Small job, 160 a year: a post that holds a reflective marker ball above the surface of a nylon training head.

Measure from the seat on the head, z outward. The seat is a flat of 18.5 mm with a 5 mm hole in its middle, 7 mm deep; the post is bonded there for good. The ball is 13 mm across. It has a flat 6.3 mm below its centre and, from that flat, a bore of 2.96 mm that ends 0.3 mm past the centre. Balls wear out, so users pull them off and push new ones on by hand.

The ball's centre should be 15 to 25 mm above the seat, the same on every post. Infrared cameras watch the ball under strong lamps, so the post itself must not shine.

The camera must see only the ball, so the post is black anodised. Some black dyes reflect infrared, so the finish is to be tested under the lamps. It is turned in one piece from 6061-T6 bar, which keeps every height the same from post to post.

An 18 mm foot, 4 mm thick, fills the seat and resists the sideways pull when a ball is changed. Below it a 4.7 mm peg, 6 mm long, leaves room for adhesive in the 5 mm hole.

From the foot a cone narrows to a 7 mm stem, which ends in a shoulder at 14.7 mm. The ball's flat rests there, so its centre lies at 14.7 + 6.3 = 21 mm. A 2.94 mm tip reaches up to that centre inside the 2.96 mm bore, which grips it only on a short band.

On a plain 3 mm tip the grip would be too tight for changing balls by hand: 0.04 mm of squeeze along 6 mm of solid plastic (2000 N/mm², friction 0.2) presses with about 18 N/mm² and takes some 200 N to pull off, where fingers on a 13 mm ball manage perhaps 50 N. So the tip is turned to 2.94 mm and slides in the bore, except for a band 1 mm long halfway up it at 2.97 to 2.98 mm, both measured after anodising. The band's ends slope over 0.1 mm, so that they don't shave the bore. The plastic on either side backs up so short a band and raises its pressure about two and a half times: 0.01 to 0.02 mm of squeeze presses with about 11 to 22 N/mm² on 9.3 mm², and takes some 20 to 40 N to pull off.

Between cone and ball, 5.7 mm of slim stem leaves room for fingertips under the ball.

CAD program (CadQuery, mm):

```python
"""Fiducial post."""

import cadquery as cq

FIDUCIAL = 21
TIP_D, GRIP_BAND = 2.94, (2.975, 1, 0.1)  # after anodising: the tip slides in the ball's bore, which grips only the band (diameter 2.97 to 2.98, length, slope at each end)


def fiducial_profile():
    shoulder, tip, (band, length, slope) = FIDUCIAL - 6.3, TIP_D / 2, GRIP_BAND
    low, high = ((shoulder + FIDUCIAL + s * length) / 2 for s in (-1, 1))  # the band sits halfway up the tip
    return [(0, -6), (2.35 - 0.4, -6), (2.35, -6 + 0.4), (2.35, 0), (9, 0), (9, 4), (3.5, 9), (3.5, shoulder), (tip, shoulder),
            (tip, low - slope), (band / 2, low), (band / 2, high), (tip, high + slope),
            (tip, FIDUCIAL - 0.3), (tip - 0.3, FIDUCIAL), (0, FIDUCIAL)]


def make_fiducial():
    return cq.Workplane("XZ").polyline(fiducial_profile()).close().revolve(360, (0, 0, 0), (0, 1, 0))


result = make_fiducial()
```
